Under the front corner of a floor robot, a small brush turns about a vertical axis and sweeps dirt away from walls. The hub joins its two bristle tufts to the gearmotor. Heights are from the floor.
- Fit a 5 mm square shaft that ends at 6.5 mm, with an M3 thread in its end.
- Hold two tufts on opposite sides. Their root blocks are 7 long, 8 wide and 3.4 high, lie 15 to 22 mm from the axis, and start 4.2 high. The bristles leave outward.
- Clear the chassis at 10 mm and a cover at 8 mm, whose opening is 23 mm wide at the shaft.
- Stay at least 2 mm off the floor.
- Turn at 200 rpm with 0.12 N m at peak; the bristles reach 90 mm.
- Come off for replacement. Hair and wet floors.
- Yearly need: 100,000.

Little height is available, so the hub nests. Its 20 mm drum rises through the cover's opening to 9.5 mm, while the two arms stop at 7.5 mm and pass 0.5 mm under the cover. The underside lies 2.5 mm above the floor.

PA6 is tough when a tuft catches on a chair leg: 0.12 N m at 90 mm is 1.3 N at the tips. It also wears well on grit.

A 5.25 mm square socket takes the torque over 3 mm of height. One M3 screw from below holds the hub on, with its head sunk in a 6.2 mm recess so that it doesn't scrape.

Each root block is glued into a pocket with 0.15 mm of room, open outward for the bristles. The walls beside it are about 1.5 mm. A ring groove in the drum keeps the section thin, which avoids sinks. Everything opens up and down, so the mould needs no slides.

The model, in CadQuery:

```python
"""Brush hub."""

import math
import cadquery as cq


def polar(r, angle, about=(0, 0)):
    return (about[0] + r * math.sin(math.radians(angle)), about[1] - r * math.cos(math.radians(angle)))


DRAFT = 1.0
BOND = 0.15
TUFT_ANGLES = (0, 180)
TUFT_PATH = [(24, 0, 5.2, 1.5), (38, -5, 4.8, 1.7), (55, -11, 3.2, 1.9), (72, -17, 1.2, 2.4), (90, -26, 0.7, 4.2)]  # radius, trail, height, spacing of the strands
BASE_Z = 10
HUB_Z = 2.5
BRUSH_SQUARE = 5

TUFT_ROOT = (15, 22, 8, 3.4)  # from, to, wide, high
HUB_TOP = BASE_Z - 0.5

r0, r1, wide, high = TUFT_ROOT
level = TUFT_PATH[0][2] - 1


def tuft_pockets(r, length, width, draft=DRAFT):
    """A pocket in each arm, centred at radius r, narrowing by the draft."""
    return (
        cq.Workplane("XY", origin=(0, 0, level + high))
        .pushPoints([polar(r, a) for a in TUFT_ANGLES])
        .rect(width, length)
        .extrude(-high, taper=draft)
    )


# hub and arms
body = cq.Workplane("XY", origin=(0, 0, HUB_Z)).circle(10).extrude(HUB_TOP - HUB_Z, taper=DRAFT)
arm = cq.Sketch().rect(wide + 3.2, 16).vertices().fillet(1)
for a in TUFT_ANGLES:
    x, y = polar(15.5, a)
    body = body.union(
        cq.Workplane("XY", origin=(x, y, HUB_Z)).placeSketch(arm).extrude(level + high - 0.1 - HUB_Z, taper=DRAFT)
    )

# tuft roots
body = body.cut(tuft_pockets((r0 + r1) / 2, r1 - r0 + BOND, wide + BOND, 0))
body = body.cut(tuft_pockets(r1 + 1, 4, wide - 0.5, 0))
body = body.cut(tuft_pockets(12, 2.6, wide - 1))

# ring groove
groove_z = HUB_Z + 2
inset = (HUB_TOP - groove_z) * math.tan(math.radians(DRAFT))
groove = (
    cq.Workplane("XZ")
    .polyline([
        (10.4 / 2, HUB_TOP),
        (16.4 / 2, HUB_TOP),
        (16.4 / 2 - inset, groove_z),
        (10.4 / 2 + inset, groove_z),
    ])
    .close()
    .revolve(360, (0, 0, 0), (0, 1, 0))
)
body = body.cut(groove)

# square socket and stepped bore
socket = (
    cq.Workplane("XY", origin=(0, 0, HUB_TOP))
    .rect(BRUSH_SQUARE + 0.25, BRUSH_SQUARE + 0.25)
    .extrude(HUB_Z + 4 - HUB_TOP, taper=DRAFT)
)
body = body.cut(socket)
body = body.cut(cq.Workplane("XY", origin=(0, 0, HUB_Z)).circle(6.2 / 2).extrude(2.5))
body = body.cut(cq.Workplane("XY", origin=(0, 0, HUB_Z + 2.5)).circle(3.2 / 2).extrude(1.5))

result = body
```
